- The fixed foot of a water monitor on a robot's deck: it joins the water feed below to a turning spindle above, and carries the pan gear case.
- Heights are from the deck.
- From below: a 41.9 mm feed spigot with an O-ring, up to 8; six M5 screws on a 52 mm circle, the first at 0°.
- Spindle: 41.7 mm nose from 9, with O-rings up to 19.6; a 52 mm ring nut at 25–33; a 58 × 7 mm bearing at 33–40 that must float endways.
- Gear case: lower face at 36, bore 82 mm, outside 98 mm. Its M4 threads lie on a 90 mm circle at 0°, ±55° and ±110°, and are reached from below.
- Loads: 320 N sideways at 133, and 1.7 kN upward at 12 bar.
- Leakage must not reach the bearing, nor water stand in the case.
- Spray outdoors; 40 a year.

One 42 mm bore seals both the feed and the spindle, so no joint lies between them. It is turned with the bearing seat and the case's pilot in one chucking, which keeps spindle and gear case in line. 304 suits a wet sealing surface.

The neck is 62 mm, just enough for the M5 threads with 2.5 mm of wall on each side. The worst screw carries 4 × 43/(6 × 0.052) = 550 N from the jet plus 280 N from the water. Above 26 mm the neck widens to a 98 mm flange, 10 mm thick; the case's screws go up through it, their heads beside the neck.

The 58.02 mm seat lets the bearing slide by hand, and its shoulder lies 0.2 mm below the ring. A 54 mm chamber clears the nut. From it a 2 mm weep hole leads leakage out before the bearing, and a 3 mm hole through the flange drains the case.

CAD program (CadQuery, mm):

```python
"""Pedestal."""

import math
import cadquery as cq

SEAL_BORE = 42
NECK_D, NECK_H, NECK_PCD = 62, 26, 52
CASE_D = 98
CASE_BORE = 82
CASE_FROM = 36
CASE_PCD = 90
CASE_SCREWS = (-110, -55, 0, 55, 110)
SWIVEL_BEARING = (45, 58, 7)
SWIVEL_SEAT, RACE_SHOULDER, END_FLOAT = SWIVEL_BEARING[1] + 0.02, 54, 0.2  # H7: the bearing's outer ring slides in by hand
SEAT_FROM = 24
SEAL_END = 13.5
PAN_NOSE_Z = 9
COARSE = {5: 0.8}
CLEARANCE = {4: 4.5}


def polar(r, angle, z=0):
    return cq.Vector(r * math.cos(math.radians(angle)), r * math.sin(math.radians(angle)), z)


def section(*corners):
    """The half section of a round piece about Z: corners (diameter, z), or (diameter, z, chamfer)."""
    points, out = [cq.Vector(c[0] / 2, c[1]) for c in corners], []
    for k, (c, p) in enumerate(zip(corners, points)):
        if len(c) > 2:
            out += [p + (q - p).normalized() * c[2] for q in (points[k - 1], points[(k + 1) % len(points)])]
        else:
            out.append(p)
    return cq.Workplane("XZ").polyline(out).close()


def swivel_bore(nose, mouth):
    """Bearing seat, room for the nut and lead-in of the seal bore, toward -Z."""
    d, shoulder = SWIVEL_SEAT, nose + SEAT_FROM - END_FLOAT
    return [(d, mouth, 0.5), (d, shoulder), (RACE_SHOULDER, shoulder), (RACE_SHOULDER, nose + SEAL_END), (SEAL_BORE, nose + SEAL_END, 1)]


def tapped_hole(size, length):
    """Blind tapped hole from the origin toward +Z, with the drill's run-out and point."""
    pitch = COARSE[size]
    d, depth = size - pitch, length + 3 * pitch
    return section((0, 0), (size, 0), (size, length), (d, length), (d, depth), (0, depth + 0.3 * d)).revolve(360, (0, 0), (0, 1))


CASE_SCREW_AT = [polar(CASE_PCD / 2, a) for a in CASE_SCREWS]
CASE_FLOOR = PAN_NOSE_Z + SEAT_FROM + SWIVEL_BEARING[2]

top, pilot = CASE_FLOOR, CASE_BORE - 0.06
pedestal = section(
    (SEAL_BORE, 0, 0.8),
    (NECK_D, 0, 0.3),
    (NECK_D, NECK_H),
    (CASE_D, NECK_H, 0.5),
    (CASE_D, CASE_FROM, 0.3),
    (pilot, CASE_FROM),
    (pilot, top, 0.5),
    *swivel_bore(PAN_NOSE_Z, top),
).revolve(360, (0, 0), (0, 1))

neck_screw = tapped_hole(5, 10).val()
neck_screws = (
    cq.Workplane("XY")
    .polarArray(NECK_PCD / 2, 0, 360, 6)
    .eachpoint(lambda loc: neck_screw.moved(loc), combine=False)
)
case_screws = (
    cq.Workplane("XY", origin=(0, 0, NECK_H))
    .pushPoints([(p.x, p.y) for p in CASE_SCREW_AT])
    .circle(CLEARANCE[4] / 2)
    .extrude(CASE_FROM - NECK_H)
)

# weep hole behind the seals
weep = (
    cq.Workplane(cq.Plane(origin=(0, 0, PAN_NOSE_Z + SEAL_END + 1.5), xDir=(0, 0, 1), normal=polar(1, 30)))
    .workplane(offset=NECK_D / 2 - 4.5)
    .circle(1)
    .extrude(5)
)

# drains the gear case
drain = (
    cq.Workplane("XY", origin=polar(CASE_BORE / 2 - 5, 85, NECK_H).toTuple())
    .circle(1.5)
    .extrude(CASE_FLOOR - NECK_H)
)

result = pedestal.cut(neck_screws).cut(case_screws).cut(weep).cut(drain)
```
